- One of two equal plates, above and below the blade roots of a drone's folding propeller. Together they carry the pull of one blade across to the other.
- Datum: rotor axis. The blades pivot at x = ±32, each on a sleeve that a 6 mm bolt clamps between the plates. Both bolts screw into the motor's bell, on which the lower plate lies.
- The motor's boss, up to 20.3 across, passes through the middle.
- A low-friction washer or a wave spring, 20 across, bears on each plate at both pivots.
- Each blade pulls outward with about 2.2 kN at full speed, shared by the two plates.
- The blades swing 134 degrees each way between the plates.
- Outdoors, wet with spray. 240,000 a year.

A flat tie with three holes, needed 240,000 times a year, is a job for a press. I blank it from 3 mm 5052-H32 strip, which resists corrosion and is anodised afterwards.

- The weakest section is beside the central hole. The plate is 32 mm wide there and the hole 20.6, which leaves about 33.6 mm². Half of 2.2 kN gives 33 MPa, low enough for a load that comes with every flight.
- Toward the ends the plate narrows to 18 mm, because less metal is lost to the bolt holes. It is 86 mm long, so 11 mm remains beyond each pivot and the 20 mm washers are fully backed.
- The central hole only has to clear the boss and is punched. The two 6.1 mm pivot holes only have to pass the bolts, whose threads in the motor's bell set the blades' radius and so the balance. They leave 0.05 mm all round, so they are punched in the same die, which holds their spacing.
- Tumbling takes off the burr before anodising.

The model, in CadQuery:

```python
"""Hub plate."""

import cadquery as cq

BOSS_D = 20
PLATE_T = 3
BLADE_BOLT_D = 6
BLADE_PIVOT = 32
HUB_PLATE = [(-43, -9), (0, -16), (43, -9), (43, 9), (0, 16), (-43, 9)]

r = 8

plate = (
    cq.Workplane("XY")
    .polyline(HUB_PLATE)
    .close()
    .extrude(PLATE_T)
    .edges("|Z")
    .fillet(r)
    .faces(">Z")
    .workplane(origin=(0, 0, 0))
    .hole(BOSS_D + 0.6)
    .pushPoints([(BLADE_PIVOT, 0), (-BLADE_PIVOT, 0)])
    .hole(BLADE_BOLT_D + 0.1)
)

result = plate
```
